We need the piece that joins a frameless motor's rotor to the screw it drives, inside an electric gripper. Everything is on one axis; Z = 0 is the rotor's lower face.

- Rotor: a ring with a 16 mm bore, 20 mm long, to be bonded on.
- Screw: comes from above, 5.98 mm in diameter. From Z 13 down to 5.5 it has two flats, 4.47 mm across, with shoulders at Z 13. Below them is an M4 end, with a nut 8 mm across flats that seats at Z 5 and reaches down to −3.5.
- Bearing: 10 × 15 × 4 mm, from Z 20.5 to 24.5. Its inner ring stays on your part.

Peak torque is 0.68 N m in both directions, at up to 1,800 rpm. The room is dry. The rotor must run true in a 0.3 mm air gap. Yearly need: 600.

Running true decides the process. Rotor seat, bearing journal and bore are turned in one chucking from 6061-T6.

The rotor seat is 15.94 mm, leaving 0.03 mm all round for adhesive, and a 19 mm collar stops the rotor at Z = 0. The bearing journal is 10.005 mm, a light press against an 11.4 mm shoulder.

The torque goes through a broached hole, 6 mm round with flats 4.5 mm apart. The flats meet over 7.5 mm of length. At 0.68 N m each carries about 257 N on half its width, 257 / (2 × 7.5) = 17 MPa on average and about twice that at the edge, which aluminium bears easily.

The nut pulls the hub's inner floor against the screw's shoulders, so it can't shift along the axis. A 12.5 mm recess from below gives the nut its room.

The model, in build123d:

```python
"""Rotor hub. It slides onto the screw up to the shoulders of the flats, and carries the motor bearing against a shoulder.

The rotor's lower face, Z = 0 in the brief, lies at Z = 17 here.
"""

from build123d import *

SLIP = 0.03  # off a shaft that slides into its hole
EDGE = 0.4
STACK_Z = (17, 37)
ROTOR_BORE = 16
FOOT_BEARING, FOOT_BEARING_Z = (10, 15, 4), 37.5  # 6700, on the rotor hub
FOOT_JOURNAL = FOOT_BEARING[0] + 0.005
HUB_Z, HUB_COLLAR_D, HUB_SHOULDER_D, HUB_RECESS_D = 15.5, 19, 11.4, 12.5
CAP_Z = (13.5, 22)
JOURNAL_D = 6
FLATS_AF = 4.5
FLATS_Z = (22.5, 30)
DOWN = (Align.CENTER, Align.CENTER, Align.MAX)


def rounded(corners):
    """A polygon of (x, y) or (x, y, corner radius)."""
    with BuildSketch(mode=Mode.PRIVATE) as sketch:
        Polygon(*[c[:2] for c in corners], align=None)
        for x, y, radius in (c for c in corners if len(c) == 3):
            fillet(sketch.vertices().sort_by_distance((x, y, 0))[0], radius)
    return sketch.sketch


def half_section(*points):
    """The section of a round piece, as (diameter, z)."""
    return Plane.XZ * rounded([(d / 2, z) for d, z in points])


def facing(out, *points):
    """Places on a face that looks along out."""
    return Locations(*[Plane(p, z_dir=out).location for p in points])


def bore(d, depth, lead_in=0):
    Cylinder(d / 2, depth, align=DOWN, mode=Mode.SUBTRACT)
    if lead_in:
        Cone(d / 2, d / 2 + lead_in, lead_in, align=DOWN, mode=Mode.SUBTRACT)


seat, (low, high), top = ROTOR_BORE - 2 * SLIP, STACK_Z, FOOT_BEARING_Z + FOOT_BEARING[2]
with BuildPart() as hub:
    revolve(half_section((0, HUB_Z), (HUB_COLLAR_D, HUB_Z), (HUB_COLLAR_D, low), (seat, low), (seat, high - EDGE), (seat - 2 * EDGE, high),
                         (HUB_SHOULDER_D, high), (HUB_SHOULDER_D, FOOT_BEARING_Z), (FOOT_JOURNAL, FOOT_BEARING_Z), (FOOT_JOURNAL, top - EDGE),
                         (FOOT_JOURNAL - 2 * EDGE, top), (0, top)), Axis.Z)
    with Locations((0, 0, top)):
        bore(JOURNAL_D, top - FLATS_Z[1], EDGE)
    with facing((0, 0, -1), (0, 0, HUB_Z)):
        bore(HUB_RECESS_D, CAP_Z[1] - HUB_Z)
    with BuildSketch(Plane.XY.offset(CAP_Z[1])):
        Circle(JOURNAL_D / 2)
        Rectangle(FLATS_AF, 2 * JOURNAL_D, mode=Mode.INTERSECT)
    extrude(amount=FLATS_Z[1] - CAP_Z[1], mode=Mode.SUBTRACT)

result = hub.part
```
